A pair of angular contact bearings sits on an 8 mm screw journal, against a shoulder. Its inner rings, 12.5 outside at the face, must be clamped by an M8 × 1 locknut, 6 long and 13 across flats. Your part goes between them.

Measured from the shoulder, the bearings end at 14, the thread runs from 19 to 26, and the journal ends at 26. A fixed retaining ring with an 18 bore surrounds the journal and ends at 19.8. The part turns with the screw at 3,000 rpm and may pass 2,200 N of thrust. It must not bend the journal when the nut is tightened. We need 200 a year.

The length follows from the journal. The nut must start beyond 19 to sit wholly on thread and beyond 19.8 to leave its flats free for a spanner, yet it is 6 long and the journal ends at 26. A spacer 6 long puts it from 20 to 26.

The outside is 12, so it presses only the inner ring and clears the fixed ring by 3 all round. The bore is 8.03, a close sliding fit that keeps it central. One end of the bore has a 0.3 chamfer, which faces the nut.

Stress is no issue. The nut must clamp harder than the thrust pulls, say with 4,000 N, and at worst the two add up: 6,200 N on about 55 mm² is 113 MPa, a third of the 340 MPa or so at which C45 yields. What matters is that the faces are parallel, because a wedge would bend the journal as the nut tightens. It is turned, reamed and parted from C45 bar, then ground on both faces and blackened.

CAD program (FreeCAD, mm):

```python
"""Spacer. Origin: on the axis, in the face that meets the bearings, 14 from the journal's shoulder; z points toward the nut."""

import FreeCAD as App
import Part
from FreeCAD import Vector

SPACER_D, SPACER_BORE, SPACER_L = 12, 8.03, 6


def hole(top, diameter, deep, lead_in=0):
    tool = Part.makeCylinder(diameter / 2, deep, top - Vector(0, 0, deep))
    if lead_in:
        cone = Part.makeCone(diameter / 2, diameter / 2 + lead_in, lead_in, top - Vector(0, 0, lead_in))
        tool = tool.fuse(cone)
    return tool


spacer = Part.makeCylinder(SPACER_D / 2, SPACER_L)
spacer = spacer.cut(hole(Vector(0, 0, SPACER_L), SPACER_BORE, SPACER_L, 0.3)).removeSplitter()

result = spacer
Part.show(result)
```
